This is the front face of a robot's head, above its glass. It frames a tinted camera window.
- Datum: midway between two M3 screws at x ±45; y up, depth from the glass's front.
- The screws come from the front through the body shell, whose back is 9 mm deep. The glass later hides them.
- The lower edge fills a notch: level at y 15 out to x ±50, then curving up to (±124, 49).
- The upper edge peaks at y 94, x ±29.
- A rear hood is bonded on at 10.1 mm depth.
- The window is bonded in, its back 8 mm deep and 187 mm wide, between y 18 and 77. A camera looks through it. The window's moulding gate leaves a stub 8 mm wide on its upper edge, at x 65.
- A microphone board lies at 10.1 mm depth, on screws at (±14, 67); one microphone listens at (0, 81).
- Painted, no visible fixings. 300 a year.

Ledge, bosses and a shaped edge in one small visible piece call for moulding, in ABS that takes paint. Walls are about 2.5 mm where the shape allows, with 1 degree of draft.

A tongue, 108 × 28 × 3 mm, reaches down behind the body shell. Two bosses on its back hold heat-set M3 inserts, so the screws pull the cap against the shell. The gate can sit on this tongue, out of sight. The chin keeps 0.3 mm from the notch.

A dish 8 mm deep holds the window on a 3.5 mm ledge, and the middle is open for the camera. A 3.5 mm hole in a shallow scoop serves the microphone, and two small bosses take its board.

Solid, the face would be 10 mm thick and sink. Pockets from behind hollow the brow and cheeks. The chin's ends remain thicker than the rest, and sink marks there must be checked on first mouldings.

The model, in CadQuery:

```python
"""Crown cap, the head's front face. Its chin fills the shield's notch. The shield is the glass, and the insert is the window.

x runs across, y up and z out of the glass, with z = 0 on the glass's front. y starts 1005 below the brief's datum.
"""

import math
import cadquery as cq

WALL = 3  # formed shells
GLUE = 0.1  # here the gap between the body shell's back and the tongue
SEAM_Y = 10  # front and rear shell meet here
LEAN = 15
CHIN = (-286, 353)
FACE = cq.Plane(origin=(0, *CHIN), xDir=(1, 0, 0), normal=(0, -math.cos(math.radians(LEAN)), math.sin(math.radians(LEAN))))
TO_GLASS = cq.Location(FACE).inverse  # from the head's frame to the glass's
SHIELD_T = 3
TAPE_T = 1
FRAME_W = -SHIELD_T - TAPE_T  # front of the frame that carries the glass, the safety edge and the display
FRAME_T = 2
FLAT_W = FRAME_W - FRAME_T  # outside of the shell's flat
FLAT_BACK_W = FLAT_W - WALL
NOTCH_EDGE = [(50, 1020), (124, 1054)]  # the crown's chin sits in it
NOTCH_GAP = 0.3
CROWN_ROWS = [(1372.3, 130, 82), (1380, 118, 77), (1388, 109, 72), (1396, 103, 68), (1405, 100, 65), (1420, 98, 62)]  # height, half width; depth
CROWN_ROOM = [(1371, 127, 80), (1380, 114, 74), (1388, 105.5, 69), (1396, 100, 65), (1405, 97.5, 62.5), (1420, 95.5, 59.5)]
CROWN_TOP = [(0, 1094.5), (29, 1099), (66, 1094), (132, 1082)]  # groove, hump, and the arc down over the ear
MOULD_WALL = 2.5
MOULD_DRAFT = 1
DRAFT = math.tan(math.radians(MOULD_DRAFT))
CAP_R = 1  # inside corners in the cap's pockets, under the insert and behind the tongue's root
ROOT_R = 0.6  # in front, where the tongue joins the chin
CROWN_BACK_W = FLAT_BACK_W - GLUE - 1  # cap and hood meet here
CROWN_SCOOP = (180, 3)  # round the pinhole: radius and depth
DISH_W = -8
DISH_MOUTH = [(0, 1062), (42, 1082.5), (96, 1082.5), (104, 1066), (117, 1054), (92, 1033), (52, 1021.7)]
DISH_FLOOR = [(0, 1061.7), (42.3, 1082.2), (94, 1082.2), (88, 1067), (81, 1053), (68, 1036), (52, 1022.5)]
DISH_LEDGE = 3.5
INSERT_EASE = 0.5  # its back edge clears the dish's round corner
INSERT_GATE = (65, 8, 1.1)  # on its upper edge: x, width and depth
GATE_ROOM = 1  # round that gate's vestige
BROW_POCKET = [(0, 1064.3), (41, 1084.5), (88, 1084.5), (97, 1083.8), (97, 1086.3), (29, 1096), (0, 1091.5)]  # behind the cap
CHEEK_POCKET = [(68, 1024.4), (98, 1035.3), (118, 1052), (110, 1080), (95.5, 1080), (89, 1052)]
CHEEK_TOE = [(59, 1023.2), (78, 1027), (78, 1035)]  # the cheek's pocket runs out in this shallower one
TOE_DEPTH = 3
POCKET_CORNERS = (1.2, 2.5)  # of the brow's pocket and of a cheek's
POCKET_BLENDS = (10, 3)  # of the creases in their floors
CAP_FOOT_V = 1058.2  # above the shell's top edge
PINHOLE = (1086, 3.5)
MIC_SCREWS = [(-14, 1072), (14, 1072)]
TONGUE = (108, 996, 28)  # behind the shell's flat: width, lower edge, height
TONGUE_R = 4
TONGUE_W = FLAT_BACK_W - GLUE - 3  # its back
CROWN_SCREWS = [(-45, 1005), (45, 1005)]  # bare once the screen is out
INSERT = (4, 5)  # M3, heat-set: hole and length


def both_sides(points):
    return [(-x, y) for x, y in reversed(points) if x] + list(points)


def notch_outline(rise, lean):
    """The notch for the crown. It is closed above by sides that rise and lean in."""
    (foot, floor), (x, v) = NOTCH_EDGE
    chord = math.hypot(x - foot, v - floor)
    angle = math.atan2(v - floor, x - foot)
    middle = (foot + chord / 2, floor + chord / 2 * math.tan(angle / 2))  # of an arc that leaves the floor smoothly
    return (
        cq.Workplane("XY", origin=(0, 0, CROWN_BACK_W))
        .moveTo(-foot, floor)
        .lineTo(foot, floor)
        .threePointArc(middle, (x, v))
        .lineTo(x - lean, v + rise)
        .lineTo(lean - x, v + rise)
        .lineTo(-x, v)
        .threePointArc((-middle[0], middle[1]), (-foot, floor))
        .wire()
    )


def crown_face(points, w):
    """The insert's shape: a scoop in its top edge, and sides that sweep in to the bottom."""
    path = both_sides(points)[::-1]  # from the right foot up, over the scoop and down to the left foot
    return (
        cq.Workplane("XY", origin=(0, 0, w))
        .moveTo(*path[0])
        .threePointArc(path[1], path[2])
        .threePointArc(path[3], path[4])
        .lineTo(*path[5])
        .threePointArc(path[6], path[7])
        .lineTo(*path[8])
        .threePointArc(path[9], path[10])
        .threePointArc(path[11], path[12])
        .close()
    )


def crown_top(drop=0):
    """All that lies above the crown's top, seen square to the shield."""
    path = both_sides([(x, v - drop) for x, v in CROWN_TOP])
    end = path[-1]
    return (
        cq.Workplane("XY")
        .moveTo(*path[0])
        .threePointArc(path[1], path[2])
        .threePointArc(path[3], path[4])
        .threePointArc(path[5], path[6])
        .lineTo(end[0], end[1] + 70)
        .lineTo(-end[0], end[1] + 70)
        .close()
    )


def drafted(radius, height):
    """A boss or tube that hangs from z = 0 and narrows on its way down."""
    return cq.Solid.makeCone(radius, radius - height * DRAFT, height, cq.Vector(0, 0, 0), cq.Vector(0, 0, -1))


def bend(edge, solid):
    """The degrees by which the solid's surface turns at an edge."""
    normals = [face.normalAt(edge.positionAt(0.5)) for face in edge.ancestors(solid, "Face").Faces()]
    return math.degrees(normals[0].getAngle(normals[-1]))


def crown_body(wall=0):
    """The solid inside the crown's outer face, or inside its wall."""
    rows = [
        cq.Workplane("XY", origin=(0, SEAM_Y, z)).ellipse(half, depth).val()
        for z, half, depth in (CROWN_ROOM if wall else CROWN_ROWS)
    ]
    above = cq.Solid.extrudeLinear(crown_top(wall + 20 * DRAFT).val(), [], cq.Vector(0, 170 * DRAFT, -170))
    above = above.moved(cq.Location(FACE) * cq.Location((0, 0, 20)))
    return cq.Workplane(obj=cq.Solid.makeLoft(rows)).cut(above)


def dish(w=0):
    mouth = crown_face(DISH_MOUTH, w).val()
    floor = crown_face(DISH_FLOOR, w + DISH_W).val()
    return cq.Workplane(obj=cq.Solid.makeLoft([mouth, floor], True))


def dish_hollow():
    return dish().faces("<Z").edges().fillet(CAP_R)  # under the insert


def scoop(wall=0):
    radius, depth = CROWN_SCOOP
    plane = cq.Plane(origin=(0, CROWN_TOP[0][1], radius - depth), xDir=(0, 0, 1), normal=(0, 1, 0))
    return cq.Workplane(plane).sphere(radius + wall)


def rounded_outline(outline, radius):
    face = cq.Face.makeFromWires(outline.val())
    return face.fillet2D(radius, face.Vertices()).outerWire()


def tapered(outline, height):
    """An outline drawn up along z with the mould's draft."""
    inner = outline.offset2D(-height * DRAFT)[0].moved(cq.Location((0, 0, height)))
    return cq.Workplane(obj=cq.Solid.makeLoft([outline, inner], True))


def rounded_pocket(pocket, blend):
    """Its floor's creases are blended, and then the floor is rounded into the walls."""
    sharp = pocket.val()
    blended = (
        pocket.edges()
        .filter(lambda edge: 3 < bend(edge, sharp) < 40 and abs(edge.tangentAt(0.5).z) < 0.5)
        .fillet(blend)
    )
    solid = blended.val()
    return (
        blended.edges()
        .filter(lambda edge: 40 < bend(edge, solid) < 180 and edge.positionAt(0.5).z > CROWN_BACK_W + 0.01)
        .fillet(CAP_R)
    )


def cap_pockets():
    depth = -CROWN_BACK_W - MOULD_WALL
    back = cq.Workplane("XY", origin=(0, 0, CROWN_BACK_W))
    rim = both_sides(BROW_POCKET[:0:-1])[::-1]
    brow = cq.Workplane("XY", origin=(0, 0, CROWN_BACK_W)).polyline(rim).threePointArc(BROW_POCKET[0], rim[0]).wire()
    cheek = (
        cq.Workplane("XY", origin=(0, 0, CROWN_BACK_W))
        .moveTo(*CHEEK_POCKET[0])
        .threePointArc(CHEEK_POCKET[1], CHEEK_POCKET[2])
        .lineTo(*CHEEK_POCKET[3])
        .lineTo(*CHEEK_POCKET[4])
        .threePointArc(CHEEK_POCKET[5], CHEEK_POCKET[0])
        .wire()
    )
    toe = back.polyline(CHEEK_TOE).close()
    shallow = tapered(rounded_outline(toe, POCKET_CORNERS[0]), TOE_DEPTH).faces(">Z").edges().fillet(CAP_R)
    beyond = (  # the side's wall and all outside it
        cq.Workplane("XY", origin=(115, 0, CROWN_ROWS[0][0]))
        .box(50, 100, 50, centered=(True, True, False))
        .cut(crown_body(MOULD_WALL))
    )
    cheek_pocket = (
        tapered(rounded_outline(cheek, POCKET_CORNERS[1]), depth)
        .cut(dish(-MOULD_WALL))
        .cut(cq.Workplane(obj=beyond.val().moved(TO_GLASS)))
    )
    brow_pocket = tapered(rounded_outline(brow, POCKET_CORNERS[0]), depth).cut(scoop(MOULD_WALL))
    return (
        rounded_pocket(cheek_pocket, POCKET_BLENDS[1])
        .union(shallow)
        .mirror("YZ", union=True)
        .union(rounded_pocket(brow_pocket, POCKET_BLENDS[0]))
    )


def gate_relief():
    """A notch from behind, through the cap's ledge and the wall above it: the vestige of the insert's gate stands free in it."""
    x, width, depth = INSERT_GATE
    mouth = cq.Workplane("XY", origin=(x, DISH_FLOOR[1][1], CROWN_BACK_W)).rect(width + 4 * GATE_ROOM, 3 * DISH_LEDGE)
    return tapered(mouth.val(), DISH_W + INSERT_EASE + depth + GATE_ROOM - CROWN_BACK_W)


def cove(radius, length):
    """A strip along x that rounds the inside corner between y and z. Its back reaches into both walls."""
    middle = radius * (1 - math.sqrt(0.5))
    return (
        cq.Workplane("YZ")
        .moveTo(-radius / 2, -radius / 2)
        .lineTo(radius, -radius / 2)
        .lineTo(radius, 0)
        .threePointArc((middle, middle), (0, radius))
        .lineTo(-radius / 2, radius)
        .close()
        .extrude(length / 2, both=True)
    )


width, low, height = TONGUE
chin = notch_outline(9, 11).offset2D(-NOTCH_GAP, "intersection")
slab = (  # from the cap's foot up, between its back and the glass's front
    cq.Workplane("YZ")
    .moveTo(CAP_FOOT_V, CROWN_BACK_W)
    .lineTo(low + 150, CROWN_BACK_W)
    .lineTo(low + 150, 0)
    .lineTo(CAP_FOOT_V - CROWN_BACK_W * DRAFT, 0)
    .close()
    .extrude(150, both=True)
)
tongue = (
    cq.Workplane("XY", origin=(0, low + height / 2, TONGUE_W))
    .rect(width, height)
    .extrude(FLAT_BACK_W - GLUE - TONGUE_W)
    .edges("|Z")
    .fillet(TONGUE_R)
)
cap = (
    cq.Workplane(obj=crown_body().val().moved(TO_GLASS))
    .intersect(slab)
    .union(tapered(chin.val(), -CROWN_BACK_W))
    .union(tongue)
)

# the tongue's root, front and back
front_w = FLAT_BACK_W - GLUE
front_v = NOTCH_EDGE[0][1] + NOTCH_GAP + (front_w - CROWN_BACK_W) * DRAFT
front_cove = cove(ROOT_R, 2 * NOTCH_EDGE[0][0]).rotate((0, 0, 0), (1, 0, 0), 90).translate((0, front_v, front_w))
back_cove = cove(CAP_R, width - 2 * TONGUE_R).rotate((0, 0, 0), (1, 0, 0), -90).translate((0, low + height, CROWN_BACK_W))
cap = cap.union(front_cove).union(back_cove)

cap = cap.cut(dish_hollow()).cut(scoop()).cut(cap_pockets()).cut(gate_relief())

# window inside the insert's ledge
cap = cap.cut(crown_face(DISH_FLOOR, DISH_W).offset2D(-DISH_LEDGE).extrude(CROWN_BACK_W - DISH_W))

for x, v in CROWN_SCREWS:
    cap = cap.union(cq.Workplane(obj=drafted(4.2, 3).moved(cq.Location((x, v, TONGUE_W)))))
cap = cap.cut(
    cq.Workplane("XY", origin=(0, 0, TONGUE_W)).pushPoints(CROWN_SCREWS).circle(INSERT[0] / 2).extrude(4, both=True)
)

for x, v in MIC_SCREWS:
    cap = cap.union(cq.Workplane(obj=drafted(2.6, -CROWN_BACK_W - MOULD_WALL).moved(cq.Location((x, v, -MOULD_WALL)))))
cap = cap.cut(cq.Workplane("XY", origin=(0, 0, CROWN_BACK_W)).pushPoints(MIC_SCREWS).circle(0.9).extrude(6))

cap = cap.cut(cq.Workplane("XY", origin=(0, PINHOLE[0], 0)).circle(PINHOLE[1] / 2).extrude(-8))

result = cap
```
